Two of these carry a 56 kg helicopter on its skids and must spring back after a touchdown at 1 m/s, which is 28 J for the pair. We make 80 a year.

Datum: ground, on the aircraft's middle plane. Each skid passes through an aluminium sleeve, 32 mm outside and 62 mm long, whose axis lies 236 mm to the side and 16 mm up. The floor's underside is at 306.5 mm. The bow bears up against the floor through 2 mm of rubber, 88 mm either side of the middle. It is held up 66 mm either side, between pairs of M5 screws that stand 56 mm apart fore and aft.

Payload tubes of 20 mm run fore and aft beneath the front one, 80 mm either side and centred 273.5 mm up. They must not touch it. Rough ground, rain and mud.

Floor and payload tubes leave 23 mm between them. Less 2 mm of rubber and 1 mm of air, the bow can be 20 mm deep. I make it 35 mm wide to get strength back, as a rounded tube with 2.5 mm walls in 6061-T6. Its section modulus is about 1,200 mm³, so it yields at about 330 N m, or 2.2 kN a leg on the 148 mm from rubber to skid. I estimate that a pair springs back from 33 J, which a drop test must confirm.

It is one tube, bent cold on an 85 mm radius, with legs that splay 16 degrees. The outer wall stretches by 10 / 85 = 12%. That is close to what T6 allows, so the first bends need a crack check.

I drill no holes, since they would start cracks where it bends most. The ends are coped to the 32 mm sleeves for welding. The heat softens the metal there, but the bending is small at that end.

The part in CadQuery (millimetres):

```python
"""Leg bow. Bent in its own xy plane: x across the aircraft, y up from the middle of the top."""

import math
import cadquery as cq

SQUEEZE = 0.5
FLOOR_Z = 306.5
SKID_Y = 236
SLEEVE_D = 32
SKID_Z = SLEEVE_D / 2
LEG_W, LEG_T, LEG_WALL, LEG_CORNER, LEG_BEND, LEG_SPLAY = 35, 20, 2.5, 8, 85, 16  # the two undrilled bows spring back from 33 J, a touchdown at 1.1 m/s
PAD_SIZE = (18, 10, 2.5)
SIDES = (-1, 1)  # right, left


def polar(radius, angle):
    return cq.Vector(radius * math.cos(math.radians(angle)), radius * math.sin(math.radians(angle)), 0)


PAD_GAP = PAD_SIZE[2] - SQUEEZE
LEG_TOP = FLOOR_Z - PAD_GAP - LEG_T / 2
LEG_RUN = (LEG_TOP - LEG_BEND * (1 - math.sin(math.radians(LEG_SPLAY))) - SKID_Z) / math.cos(math.radians(LEG_SPLAY))
LEG_FLAT = SKID_Y - LEG_RUN * math.sin(math.radians(LEG_SPLAY)) - LEG_BEND * math.cos(math.radians(LEG_SPLAY))
LEG_SHORT = 10  # the bow ends so far above the skid's axis

turn = lambda side, angle: cq.Vector(side * LEG_FLAT, -LEG_BEND, 0) + polar(LEG_BEND, 90 - side * angle)
down = lambda side: polar(1, side * LEG_SPLAY - 90)
foot = lambda side, run: turn(side, 90 - LEG_SPLAY) + down(side) * run

start, end = [foot(side, LEG_RUN - LEG_SHORT) for side in SIDES]
bend = 90 - LEG_SPLAY
path = (
    cq.Workplane("XY")
    .moveTo(start.x, start.y)
    .lineTo(foot(-1, 0).x, foot(-1, 0).y)
    .threePointArc(turn(-1, bend / 2), turn(-1, 0))
    .lineTo(turn(1, 0).x, turn(1, 0).y)
    .threePointArc(turn(1, bend / 2), turn(1, bend))
    .lineTo(end.x, end.y)
    .wire()
)


def bar(width, thickness, corner):
    section = cq.Sketch().rect(width, thickness).vertices().fillet(corner)
    plane = cq.Plane(origin=start, xDir=cq.Vector(0, 0, 1), normal=down(-1) * -1)
    return cq.Workplane(plane).placeSketch(section).sweep(path)


bow = bar(LEG_W, LEG_T, LEG_CORNER).cut(
    bar(LEG_W - 2 * LEG_WALL, LEG_T - 2 * LEG_WALL, LEG_CORNER - LEG_WALL)
)
sleeves = (
    cq.Workplane("XY")
    .pushPoints([foot(side, LEG_RUN) for side in SIDES])
    .circle(SLEEVE_D / 2)
    .extrude(LEG_W, both=True)
)

result = bow.cut(sleeves)
```
